- Purpose: carries one row of magnets on a servo motor's shaft and closes their magnetic circuit.
- Shaft seat: 14.03 mm, ground steel.
- Magnets: eight to a row, flat underneath, 7.8 mm wide, 25 mm long, 2.2 mm thick at the middle, glued on. The row must measure 24.8 mm over their crowns. They work at about 1.0 T.
- A second core stands against one end, a balance ring against the other; the row takes 25 mm of shaft.
- Load: half of the motor's 2.69 N m peak, reversing; up to 8,000 rpm.
- Each motor has two rows, so 20,000 pieces a year.

Flat-bottomed magnets want flat seats, so the core is an octagon. Taking two magnets off 24.8 mm leaves 20.4 mm across flats, and each flat is wide enough for a 7.8 mm magnet.

Half a pole's flux runs sideways through the wall between flat and bore: 1.0 T × 3.9 / 3.2 mm is 1.2 T, which iron powder carries. The field hardly changes in the core, so it needs no laminations. Pressing and sintering gives the eight flats without milling.

The bore is sized to 14 mm for a 0.03 mm press fit. Even 10 MPa of grip with a friction of 0.1 holds 0.1 × 10 × π × 14² × 25 / 2 = 7.7 N m, against 1.35 N m, so no key is needed. A 0.5 mm lead-in at one end starts the core on the shaft. The corners have 0.5 mm radii.

The part in build123d (millimetres):

```python
"""Rotor core."""

from build123d import *

LEAD_IN = 0.5
POLES = 8
ROW_L = 25
CORE_BORE, CORE_AF, CORE_R = 14, 20.4, 0.5


def half_section(*points):
    """The sketch of a round piece, from (radius, z) corners."""
    with BuildSketch(Plane.XZ) as sketch:
        Polygon(*points, align=None)
    return sketch.sketch


def bore_lead_in(bore):
    return half_section((0, 0), (bore / 2 + LEAD_IN, 0), (bore / 2, LEAD_IN), (0, LEAD_IN))


with BuildPart() as core:
    with BuildSketch() as section:
        RegularPolygon(CORE_AF / 2, POLES, major_radius=False, rotation=180 / POLES)
        fillet(section.vertices(), CORE_R)
        Circle(CORE_BORE / 2, mode=Mode.SUBTRACT)
    extrude(amount=ROW_L)
    revolve(bore_lead_in(CORE_BORE), Axis.Z, mode=Mode.SUBTRACT)

result = core.part
```
